Datum: middle of the foot, on the base plate; y runs to the back.

- One of two posts that carry a cross beam with two screw-driving heads.
- Base plate: holes at x ±32, y ±54 mm. Two diagonal ones hold 10 mm shoulders that stand 6 mm proud.
- Beam: bears on the front face at y = -62 mm. M8 threads at x ±12, heights 412 and 568 mm; a 6 mm pin at x = 0, height 568 mm.
- Top: a cap at 585 mm, with the foot's hole pattern.
- Cables enter low from either side, signals and power apart, and leave at the top. Two 20 mm openings at the back, at 64 and 192 mm.
- On the back: a valve (M3, x -19 and -3, height 137 mm) and, on one post only, an air unit (M4, x ±19, height 328 mm).
- Loads: 40 N up, 272 mm in front; 40 N sideways at 490 mm.
- Side frame 42 mm from the middle. 400 a year.

The post must be stiff, hollow for cables and threaded at both ends. An extrusion in 6063-T6 gives all three in one section, and 400 a year carries the die.

The section is 80 x 124 mm with 4 mm walls, deeper in the direction in which the heads make it nod. I = 3.35 million mm⁴ from the walls alone, so 40 N at 272 mm lifts the bit by 10,900 x 490 x 272/(69,000 x 3.35 million) = 0.006 mm.

Solid 16 mm corners hold channels at ±32 and ±54 mm, tapped M8 for 22 mm at each end. Two diagonal ones are bored to 10 mm for 7 mm, to seat the shoulders.

The front wall has 9 mm holes for the beam's screws; 15 mm holes opposite let a key through. Pairs of 32 mm holes low in both sides keep signals and power apart and make the post usable left or right. Foot and beam seat are faced square to each other.

The model, in build123d:

```python
"""Upright."""

from build123d import *

UP = (0, 0, 1)
DOWN = (0, 0, -1)
RIGHT = (1, 0, 0)
FRONT = (0, -1, 0)
BACK = (0, 1, 0)
SIDES = {"left": -1, "right": 1}
CUT = Mode.SUBTRACT


def grid(xs, ys, zs):
    """Every point with these coordinates; each is a number or several."""
    xs, ys, zs = ([v] if isinstance(v, (int, float)) else v for v in (xs, ys, zs))
    return [(x, y, z) for x in xs for y in ys for z in zs]


def pair(half, middle=0):
    return middle - half, middle + half


THREAD = {3: (0.5, 2.5, 3.4, 6), 4: (0.7, 3.3, 4.5, 8), 5: (0.8, 4.2, 5.5, 10), 6: (1, 5, 6.6, 11), 8: (1.25, 6.8, 9, 15), 10: (1, 9, 11, 18), 12: (1.75, 10.2, 13.5, 20)}
LEAD_IN = 0.5
DOWEL = 6
SHEET = 1.2
TOP_H = 31
FOOT_H = 9
PLATE_T = 10
PLATE_TOP = TOP_H + FOOT_H + PLATE_T


def lying(at, along, up):
    """The frame at a point whose x and z run these ways."""
    return Location(Plane(origin=at, x_dir=along, z_dir=up))


def moved(frame, points):
    return [tuple((frame * Pos(p)).position) for p in points]


BED_DUCT = (826, 20)
UPRIGHT = (80, 124)
UPRIGHT_WALL = 4
UPRIGHT_BOSS = 16
UPRIGHT_PORTS = grid(pair(UPRIGHT[0] / 2 - 8), pair(UPRIGHT[1] / 2 - 8), 0)
FITTED_PORTS, FITTED, PORT_THREAD = UPRIGHT_PORTS[::3], (10, 16, 7), 22  # two shoulder screws locate each foot: size, length, and depth of their seats
DUCT_Y, AIR_HOLE_Z = pair(22), (64, 192)  # signals rise in front, motors' leads and mains behind
REGULATOR_Z, REGULATOR_EARS = 328, 19  # the air gear stands on the uprights' backs
VALVE_AT, VALVE_SCREWS = lying((-11, UPRIGHT[1] / 2, sum(AIR_HOLE_Z) / 2), RIGHT, BACK), grid(pair(8), -9, 0)
BEAM_H = 190
BEAM_Z = 540
BEAM_BOLTS = grid(pair(12), 0, pair(78))
BEAM_DOWEL = (0, 0, 78)
TRAY_T = 2
GROMMETS = {"Deck grommet": (12, 8, SHEET), "Lead grommet": (30, 24, SHEET), "Tray grommet": (20, 15, TRAY_T), "Loom grommet": (30, 24, TRAY_T),
            "Air grommet": (20, 15, UPRIGHT_WALL), "Duct grommet": (32, 26, UPRIGHT_WALL)}


def facing(points, way):
    """A frame at each point whose z runs that way."""
    return [Location(Plane(origin=p, z_dir=way)) for p in points]


def boss(d, points, way, length, mode=Mode.ADD):
    with Locations(*facing(points, way)):
        Cylinder(d / 2, length, align=(Align.CENTER, Align.CENTER, Align.MIN), mode=mode)


def drill(d, points, way, depth):
    boss(d, points, way, depth, CUT)


def cone(d0, d1, points, way, length, mode=CUT):
    with Locations(*facing(points, way)):
        Cone(d0 / 2, d1 / 2, length, align=(Align.CENTER, Align.CENTER, Align.MIN), mode=mode)


def shifted(points, way, far):
    return [tuple(Vector(p) + Vector(way) * far) for p in points]


def clear(m, points, way, depth, sunk=0):
    """A clearance hole, with a counterbore if the head is sunk."""
    drill(THREAD[m][2], points, way, depth)
    if sunk:
        drill(THREAD[m][3], points, way, sunk)


def seat(d, points, way, depth):
    """A fitted bore with its lead-in."""
    drill(d, points, way, depth)
    cone(d + 2 * LEAD_IN, d, points, way, LEAD_IN)


def duct(grommet, points, way):
    hole, _, wall = GROMMETS[grommet]
    drill(hole, points, way, wall)


def outline(corners, holes=()):
    """A sketch through corners (u, v), or (u, v, radius) where they are rounded."""
    with BuildSketch(mode=Mode.PRIVATE) as sketch:
        for ring, mode in [(corners, Mode.ADD), *((hole, CUT) for hole in holes)]:
            Polygon(*(c[:2] for c in ring), align=None, mode=mode)
            for u, v, radius in (c for c in ring if len(c) == 3):
                fillet(sketch.vertices().sort_by_distance((u, v, 0))[0], radius)
    return sketch.sketch


def oblong(u, v, radius=0):
    return [(a, b, radius)[:3 if radius else 2] for a, b in ((u[0], v[0]), (u[1], v[0]), (u[1], v[1]), (u[0], v[1]))]


def prism(axis, corners, span, holes=(), mode=Mode.ADD):
    """Extrudes an outline along X (corners are y, z), Y (x, z) or Z (x, y)."""
    plane = {"X": Plane.YZ.offset(span[0]), "Y": Plane.XZ.offset(-span[1]), "Z": Plane.XY.offset(span[0])}[axis]
    extrude(plane * outline(corners, holes), amount=span[1] - span[0], dir=plane.z_dir, mode=mode)


UPRIGHT_H = BEAM_Z + BEAM_H / 2 - PLATE_TOP


def upright_section():
    x, y = UPRIGHT[0] / 2 - UPRIGHT_WALL, UPRIGHT[1] / 2 - UPRIGHT_WALL
    u, v = UPRIGHT[0] / 2 - UPRIGHT_BOSS, UPRIGHT[1] / 2 - UPRIGHT_BOSS
    corner = [(x, v, 2), (u, v, 7), (u, y, 2)]
    room = [(a * p[0], b * p[1], p[2]) for a, b in ((1, 1), (-1, 1), (-1, -1), (1, -1)) for p in corner[::a * b]]
    return oblong(pair(UPRIGHT[0] / 2), pair(UPRIGHT[1] / 2), 3), room


REGULATOR_SCREWS = grid(pair(REGULATOR_EARS), UPRIGHT[1] / 2, REGULATOR_Z)

edge, room = upright_section()
bolts, front = shifted(BEAM_BOLTS, UP, BEAM_Z - PLATE_TOP), UPRIGHT[1] / 2
with BuildPart() as upright:
    prism("Z", edge, (0, UPRIGHT_H), [room])
    drill(THREAD[8][1], UPRIGHT_PORTS, UP, UPRIGHT_H)
    drill(8, UPRIGHT_PORTS, UP, PORT_THREAD)
    drill(8, shifted(UPRIGHT_PORTS, UP, UPRIGHT_H), DOWN, PORT_THREAD)
    seat(FITTED[0], FITTED_PORTS, UP, FITTED[2])
    clear(8, shifted(bolts, FRONT, front), BACK, UPRIGHT_WALL)
    seat(DOWEL, moved(Pos(0, -front, BEAM_Z - PLATE_TOP), [BEAM_DOWEL]), BACK, UPRIGHT_WALL)
    drill(THREAD[8][3], shifted(bolts, BACK, front), FRONT, UPRIGHT_WALL)  # the key's way to the beam's screws
    drill(4, REGULATOR_SCREWS, FRONT, UPRIGHT_WALL)
    drill(3, moved(VALVE_AT, VALVE_SCREWS), FRONT, UPRIGHT_WALL)
    duct("Air grommet", grid(0, front, AIR_HOLE_Z), FRONT)
    for s in SIDES.values():
        duct("Duct grommet", grid(s * UPRIGHT[0] / 2, DUCT_Y, BED_DUCT[1]), (-s, 0, 0))

result = upright.part
```
